A gripper's piston moves 8 mm along its axis, and this part must turn that into 8 mm for each of two jaws, pulling and pushing them. Heights run along the axis from the wedge's underside, with the jaws closed.

Each jaw has a T-slot at 45°. Square from a line that crosses the axis at 11.5 mm, the slot is 11.8 mm wide up to 0.2 mm, then 6.4 mm wide, then 13 mm wide from 3.275 to 7.325 mm. The lips beside the 6.4 mm opening bear at heights from 2.1 to 12.5 mm. The housing offers a 10 mm bore from −10.7 to −0.5 mm as the only guide, with an O-ring in it, and a well of 46 x 12 mm for the wedge to sink into. A cover sheet closes the top at 18.5 mm. The piston's seat is at −22.2 mm, with an M5 screw coming from below. It is a 10 mm bore, 3.5 mm deep, with a second O-ring at −20.5 mm. The pull reaches 990 N at 8 bar, half to each jaw, greased, for millions of strokes. One per gripper, 100 a year.

Sliding under load for millions of strokes asks for a hard skin over a tough core. So this is 16MnCr5, milled, case hardened to 59 HRC and ground on stem and hooks.

Wedge and stem are one piece, because the stem's bore is the only guide and a joint there would cost straightness. The body is 40 x 11.4 x 10 mm. On each 45° side a 5 mm web carries a T-head 4 mm thick, which has 0.025 mm to each face of the jaw's slot. At 8 bar the heads press with roughly 12 MPa when the jaws are closed, and with 22 MPa when they are fully open and only 4.5 mm of the heads' height still bears. Both are an easy load for hardened, greased faces. The web meets the head in 0.5 mm radii.

The ends are chamfered on all sides so each hook finds its slot at assembly. The stem is 9.94 mm, with a 30° lead-in that passes both O-rings without cutting them, and an M5 thread 9 mm deep.

The part in build123d (millimetres):

```python
"""Wedge hook."""

import math
from typing import NamedTuple
from build123d import *

DRILL_POINT = 140
LEAD_IN = 0.3
SEAL_RAMP = 30  # degrees of the lead-ins that an O-ring passes


class Bore(NamedTuple):
    """A drilled hole, with the thread (size, depth) and the counterbore (diameter, depth) at its mouth."""
    d: float
    depth: float
    tap: tuple = None
    seat: tuple = None
    lead: float = LEAD_IN


STEM_D = 10
STEM_PLAY = 0.06
COVER_SEAT_Z = 5
COVER_RECESS = 1.2
PISTON_Z = COVER_SEAT_Z - COVER_RECESS
PISTON_THICK = 11
DISH_DEPTH = 3
STEM_SEAT = 3.5
WEDGE_Z, WEDGE_HEIGHT, WEDGE_LENGTH, WEDGE_WIDTH, WEDGE_WEB = 30.5, 10, 40, 11.4, 5
WEDGE_ANGLE, APEX_Z, HOOK_FROM, HOOK_TO = 45, 42, 3.3, 7.3
STEM_LENGTH = WEDGE_Z - (PISTON_Z + PISTON_THICK - DISH_DEPTH - STEM_SEAT)
STEM_LEAD, TOE_LEAD, HOOK_ROOT_R = 0.5, 1, 0.5
STEM_TAP = Bore(4.2, 11, tap=(5, 9))
SIDES = (1, -1)
Z = Vector(0, 0, 1)


def facing(point, normal):
    """A place whose own Z points along normal."""
    return Plane(origin=point, z_dir=normal).location


def outline(points, plane=Plane.XY):
    """A closed sketch through (u, v) or (u, v, corner radius)."""
    with BuildSketch() as sketch:
        with BuildLine():
            Polyline([p[:2] for p in points], close=True)
        make_face()
        for u, v, radius in (p for p in points if len(p) == 3):
            fillet(sketch.vertices().sort_by_distance((u, v, 0))[0], radius)
    return plane * sketch.sketch


def turned(profile):
    """A solid of revolution about Z through (radius, z)."""
    with BuildPart() as part:
        revolve(outline(profile, Plane.XZ), Axis.Z)
    return part.part


def drill(bore, points, normal):
    """Cuts a Bore into the open part at each point of a face that looks along normal."""
    steps = [s for s in (bore.seat, bore.tap) if s]
    if not steps or bore.depth > steps[-1][1]:
        steps.append((bore.d, bore.depth))
    profile, z = [(0, 0)], -bore.lead
    if bore.lead:
        profile.append((steps[0][0] / 2 + bore.lead, 0))
    for d, depth in steps:
        profile += [(d / 2, z), (d / 2, -depth)]
        z = -depth
    profile.append((0, z - bore.d / 2 / math.tan(math.radians(DRILL_POINT / 2))))
    cutter = turned(profile)
    with Locations([facing(p, normal) for p in points]):
        add(cutter, mode=Mode.SUBTRACT)


def ramp(rise):
    """The length of an O-ring's lead-in."""
    return rise / math.tan(math.radians(SEAL_RAMP))


def both_sides(side):
    """The points of one side and of its mirror image."""
    return side + [(-u, *rest) for u, *rest in reversed(side)]


def slant(side, origin_z):
    """A plane through the wedge's apex, parallel to its hook on that side; its X runs down the slope."""
    a = math.radians(WEDGE_ANGLE)
    return Plane((0, 0, APEX_Z - origin_z), x_dir=(side * math.sin(a), 0, -math.cos(a)),
                 z_dir=(side * math.cos(a), 0, math.sin(a)))


def hook_x(z):
    """How far the hook's outer face lies from the axis, at z above the wedge's shoulder."""
    a = math.radians(WEDGE_ANGLE)
    return HOOK_TO / math.cos(a) + (APEX_Z - WEDGE_Z - z) * math.tan(a)


WEDGE_TOE = (hook_x(0) - WEDGE_LENGTH / 2) / math.tan(math.radians(WEDGE_ANGLE))
WEDGE_SIDE = [(WEDGE_LENGTH / 2, 0), (WEDGE_LENGTH / 2, WEDGE_TOE), (hook_x(WEDGE_HEIGHT), WEDGE_HEIGHT)]
WEDGE_PLAN = both_sides([(WEDGE_LENGTH / 2 - TOE_LEAD, -WEDGE_WIDTH / 2), (WEDGE_LENGTH / 2, TOE_LEAD - WEDGE_WIDTH / 2),
                         (WEDGE_LENGTH / 2, WEDGE_WIDTH / 2 - TOE_LEAD), (WEDGE_LENGTH / 2 - TOE_LEAD, WEDGE_WIDTH / 2)])

with BuildPart() as part:
    # Shoulder, toe and its two chamfers point each hook on all four sides, so that it finds its slot
    extrude(outline(both_sides(WEDGE_SIDE), Plane.XZ), WEDGE_WIDTH, both=True)
    extrude(outline(WEDGE_PLAN), WEDGE_HEIGHT, dir=Z, mode=Mode.INTERSECT)
    for s in SIDES:
        with BuildSketch(slant(s, WEDGE_Z).location * Plane.YZ.location):
            with Locations([(t * (WEDGE_WEB + WEDGE_WIDTH) / 2, HOOK_FROM / 2) for t in SIDES]):
                RectangleRounded(WEDGE_WIDTH, HOOK_FROM, HOOK_ROOT_R)
        extrude(amount=WEDGE_LENGTH, both=True, mode=Mode.SUBTRACT)
    with BuildSketch():
        Circle((STEM_D - STEM_PLAY) / 2)
    extrude(amount=ramp(STEM_LEAD) - STEM_LENGTH)
    fillet(part.edges().filter_by(GeomType.CIRCLE).filter_by(Plane.XY).sort_by(Axis.Z)[1], HOOK_ROOT_R)
    extrude(part.faces().sort_by(Axis.Z)[0], ramp(STEM_LEAD), taper=SEAL_RAMP)
    drill(STEM_TAP, [(0, 0, -STEM_LENGTH)], -Z)

result = part.part
```
